Each rod of an indoor antenna needs an insulating hub that turns on a fixed journal, 10.3 mm thick at the hub's inner face and 10.1 mm at its outer one, 12.5 mm further out. Taking the journal's axis and the inner face as datum, a bronze ring, 18 mm across, lies on that face and a thrust washer of the same diameter on the outer one, squeezed with 140 N; the washer's still tail runs outwards across the hub. The rod's 7 mm foot points away from the axis, centred 5.75 mm from the inner face, with its end 11 mm from the axis and an M3 thread 16.5 mm from it, for a screw from the inner side, and an aluminium hoop with a 46 mm bore, narrowed to 44.5 mm over the innermost 1.5 mm, is glued round the hub. Rods are swung with up to 0.64 N m, and 60,000 hubs are made yearly.

Steady pressure and insulation point to bakelite, which does not creep like a softer plastic; the hoop guards its brittle edge. It is compression moulded.

The body is 45.75 mm across, which leaves a glue gap in the hoop, and a step 1.5 mm high meets the hoop's lip. An 18 mm boss stands 1 mm proud of the outer face, so only the boss rubs and the washer's tail passes clear.

The back is cored 8.5 mm deep to leave walls of about 2 to 4 mm, except for a 13 mm wide bar that surrounds the rod. The deep moulded walls have 0.6° or 1° of draft, and the bore opens towards the inner face as the journal does.

The 7.1 mm rod socket lies across the mould's opening direction, so it is drilled afterwards, as is the 3.4 mm screw hole. The socket grips the rod's foot over nearly 12 mm.

The model, in CadQuery:

```python
"""Hub."""

from math import radians, sqrt, tan
import cadquery as cq

RIM_D = 50
RIM_WALL = 2
GLUE_PLAY = 0.25
STEP_W = 0.75
STEP_H = 1.5
HUB_D = RIM_D - 2 * RIM_WALL - GLUE_PLAY
HUB_T, HUB_WALL, HUB_BAR, BOSS_H = 11.5, 3, 13, 1  # cored from the inner face
DRAFT, SEAT_DRAFT = 1, 0.6
JOURNAL_D = 10
PIVOT_PLAY = 0.3
BORE_D = JOURNAL_D + PIVOT_PLAY
FACE_D = 18
ROOT_AT = 16.5  # root screws, from the pivot
ROOT_HOLE = 3.4
SOCKET_D = 7.1
SOCKET_FLOOR = 11


def make_hub_moulding():
    """Inner face on z = 0; the bar that takes the rod points along y; only the boss rubs on the thrust washer."""
    slope = tan(radians(SEAT_DRAFT))
    body = (
        cq.Workplane("XZ")
        .polyline(
            [
                (BORE_D / 2 + slope * (HUB_T + BOSS_H), 0),
                (HUB_D / 2 - STEP_W, 0),
                (HUB_D / 2 - STEP_W, STEP_H),
                (HUB_D / 2, STEP_H),
                (HUB_D / 2 - slope * (HUB_T - STEP_H), HUB_T),
                (FACE_D / 2, HUB_T),
                (FACE_D / 2, HUB_T + BOSS_H),
                (BORE_D / 2, HUB_T + BOSS_H),
            ]
        )
        .close()
        .revolve(360, (0, 0, 0), (0, 1, 0))
    )

    # C-shaped core, open where the bar runs out to the rim
    x = HUB_BAR / 2
    r_out, r_in = HUB_D / 2 - HUB_WALL, FACE_D / 2
    y_out, y_in = sqrt(r_out**2 - x**2), sqrt(r_in**2 - x**2)
    profile = (
        cq.Sketch()
        .arc((-x, y_out), (0, -r_out), (x, y_out))
        .segment((x, y_out), (x, y_in))
        .arc((x, y_in), (0, -r_in), (-x, y_in))
        .segment((-x, y_in), (-x, y_out))
        .assemble()
        .vertices()
        .fillet(HUB_WALL / 2)
    )
    core = cq.Workplane("XY").placeSketch(profile).extrude(HUB_T - HUB_WALL, taper=DRAFT)
    return body.cut(core)


socket = (
    cq.Workplane("XZ", origin=(0, SOCKET_FLOOR, HUB_T / 2))
    .circle(SOCKET_D / 2)
    .extrude(-HUB_D)
)
root_hole = cq.Workplane("XY").center(0, ROOT_AT).circle(ROOT_HOLE / 2).extrude(HUB_T / 2)

result = make_hub_moulding().cut(socket).cut(root_hole)
```
